This lid closes the slide-in battery case of a toy drone and locks the case in the body. Origin: middle of the case's front edge, at the rim of its tray; y runs to the rear, in mm.

- Tray: 28 wide, 83 long, walls 0.9. In the middle of the rear wall, a notch 12.2 wide and 3.1 deep from the rim leaves room for a latch. Two inner cross walls, 9 wide, end 0.9 below the rim, at y 55.3 to 56.4 and 58.9 to 60.
- Cell: y 9.5 to 54.5, top 0.9 below the rim. It needs that gap for swelling.
- Charge board: top 6.85 below the rim, on pegs at (±8.2, 78). Hold it down.
- Body: a rear opening 28.4 wide, its top 1.1 above the rim, with a keyway at x 10, 2.1 wide and 1.0 high. Rear wall's inner face: y 76.9. Behind y 44 a roof, level with the opening's top, covers only x beyond ±11.3.
- The 25 g battery locks by itself, comes out with a thumb, and can't go home upside down.
- Never opened by the user.
- 200,000 a year.

Lid and latch are one ABS moulding, which can be welded to a tray of the same plastic, since nobody needs to open it. The ultrasonic weld needs a pointed bead, since a flat lid would spread the heat over the rim's whole 0.9 mm and melt late and unevenly. So beads 0.25 mm high and 0.5 mm wide run under the lid, along the straight parts of the tray's rim and on the two inner walls. They melt in the weld, and the lid comes down on the rim. The sheet is 0.9 mm thick, so it leaves the cell its gap and slides 0.2 mm under the roof.

The latch is a tongue 11 mm wide, cut free by two slits. Its 1.8 mm thickness continues into a cross bar that rests on the two inner walls, so the root is firmly held. The ramped barb is 1.1 mm high and catches behind the rear wall with 0.4 mm of play. To pass, it bends down 0.9 mm over 16.5 mm, a strain of 3 x 1.8 x 0.9 / (2 x 16.5²) = 0.9 %, which ABS bears repeatedly. Two ridges at the end give the thumb grip.

A key, 1.3 mm wide and 0.9 high, runs in the keyway; upside down it meets the wall. Two pins hold the charge board down, and small ribs centre the lid in the tray.

The part in CadQuery (millimetres):

```python
"""Battery lid, drawn where it sits in the drone: the brief's origin is at (0, 2, 25.75) here."""

import math
import cadquery as cq

THIN = 0.9
DRAFT = 1.0
PLAY = 0.1
BELLY_Z = 15
SEAM_Z = 35.5
TAIL_Y = 80
HULL_DRAFT = 1.2
BOARD_T = 0.6
CELL_L = 45
CELL_Y = 11.5
CELL_ROOM = 8.9  # for the cell's tape and a tenth of swelling
PACK_W, PACK_Y0, PACK_Y1, PACK_Z0, PACK_NOSE = 28, 2, 85, BELLY_Z + THIN + 0.05, (1, 0.5)
LID_Z = PACK_Z0 + THIN + CELL_ROOM
PACK_Z1 = LID_Z + THIN
LATCH_W = 11
LATCH_T = 1.8
LATCH_Y = 62
BARB = 1.1
LATCH_PLAY = 0.4
BEAD_W, BEAD_H = 0.5, 0.25  # melts in the ultrasonic weld
KEY_X, KEY_Y, KEY_W, KEY_H = 10, 52, 1.3, 0.9  # keeps the battery from going in upside down
BAY_PLAY = 0.2
CHARGE_Z = 18.3
CHARGE_Y0 = 68
CHARGE_PEGS = [(8.2, 80), (-8.2, 80)]
BAY_Z = PACK_Z1 + BAY_PLAY


def lean(height, angle=DRAFT):
    return height * math.tan(math.radians(angle))


def pad(x0, x1, y0, y1, z0, z1, draft=DRAFT):
    """Extrudes a rectangle from z0 to z1; the draft draws it in toward z1."""
    plane = cq.Workplane("XY", origin=((x0 + x1) / 2, (y0 + y1) / 2, z0))
    return plane.rect(x1 - x0, y1 - y0).extrude(z1 - z0, taper=draft)


def bar(points, x0, x1):
    """Extrudes a profile of (y, z) from x0 to x1."""
    return cq.Workplane("YZ", origin=(x0, 0, 0)).polyline(points).close().extrude(x1 - x0)


TONGUE_Z, BULKHEAD_Y = PACK_Z1 - LATCH_T, CELL_Y + CELL_L + 0.8
BARB_Y = TAIL_Y - THIN - lean(SEAM_Z - BAY_Z, HULL_DRAFT) - LATCH_PLAY


def pack_nose(z, way):
    """The lead-in across the pack's front edge, at its floor or its lid."""
    run, rise = PACK_NOSE
    return bar([(PACK_Y0 - 0.2, z), (PACK_Y0 + run, z), (PACK_Y0 - 0.2, z + way * rise)], -PACK_W, PACK_W)


def bead(at, z):
    return [(at - BEAD_W / 2, z), (at + BEAD_W / 2, z), (at, z - BEAD_H)]


w, inner = LATCH_W / 2, PACK_W / 2 - THIN - PLAY

pack_plan = (
    cq.Sketch()
    .rect(PACK_W, PACK_Y1 - PACK_Y0)
    .reset().vertices("<Y").fillet(2)
    .reset().vertices(">Y").fillet(3)
    .reset()
)
lid = (
    cq.Workplane("XY", origin=(0, (PACK_Y0 + PACK_Y1) / 2, LID_Z))
    .placeSketch(pack_plan)
    .extrude(THIN, taper=DRAFT)
    .cut(pack_nose(PACK_Z1, -1))
)

# ribs that locate it in the tray
side_rib = pad(inner - 1, inner, LATCH_Y, CHARGE_Y0 + 6, LID_Z, LID_Z - 1.2)
front_rib = pad(9, 11, PACK_Y0 + THIN + PLAY, PACK_Y0 + THIN + PLAY + 1, LID_Z, LID_Z - 1.2)
for rib in (side_rib, front_rib):
    lid = lid.union(rib).union(rib.mirror("YZ"))

# they hold the charge board down
pegs = (
    cq.Workplane("XY", origin=(0, 0, LID_Z))
    .pushPoints(CHARGE_PEGS)
    .circle(2.4 / 2)
    .extrude(CHARGE_Z + BOARD_T - LID_Z, taper=DRAFT)
)
lid = lid.union(pegs)
lid = lid.union(pad(KEY_X - KEY_W / 2, KEY_X + KEY_W / 2, KEY_Y, KEY_Y + 8, PACK_Z1, PACK_Z1 + KEY_H))

# latch tongue on a thick cross bar, with a ramped barb and a thumb pad
lid = lid.union(pad(-inner, inner, BULKHEAD_Y, LATCH_Y, LID_Z, TONGUE_Z, 0))
lid = lid.union(pad(-w, w, LATCH_Y, PACK_Y1, LID_Z, TONGUE_Z, 0))
slot = pad(w, w + 1, LATCH_Y, PACK_Y1 + 1, LID_Z, PACK_Z1, 0).edges("|Z").fillet(0.4)
lid = lid.cut(slot).cut(slot.mirror("YZ"))
barb = [(BARB_Y - 3.4, PACK_Z1), (BARB_Y, PACK_Z1), (BARB_Y, PACK_Z1 + BARB), (BARB_Y - 0.5, PACK_Z1 + BARB)]
lid = lid.union(bar(barb, -w + 1, w - 1))
for y in (PACK_Y1 - 3, PACK_Y1 - 1):
    lid = lid.union(pad(-w + 0.5, w - 0.5, y - 0.5, y + 0.5, PACK_Z1, PACK_Z1 + 0.7, 10))

# pointed beads for the weld: on the rim's front, rear and sides between its round corners, and on the two inner walls.
# They are drawn unmelted, so they reach into the tray here
lid = lid.union(bar(bead(PACK_Y0 + THIN / 2, LID_Z), 2 - PACK_W / 2, PACK_W / 2 - 2))
rear_bead = bar(bead(PACK_Y1 - THIN / 2, LID_Z), w + 1.5, PACK_W / 2 - 3)
side_bead = (
    cq.Workplane("XZ", origin=(0, PACK_Y0 + 2, 0))
    .polyline(bead((PACK_W - THIN) / 2, LID_Z))
    .close()
    .extrude(-(PACK_Y1 - 3 - PACK_Y0 - 2))
)
for rim_bead in (rear_bead, side_bead):
    lid = lid.union(rim_bead).union(rim_bead.mirror("YZ"))
for y in (BULKHEAD_Y + 0.55, LATCH_Y - 0.55):
    lid = lid.union(bar(bead(y, TONGUE_Z), 1.5 - w, w - 1.5))

result = lid
```
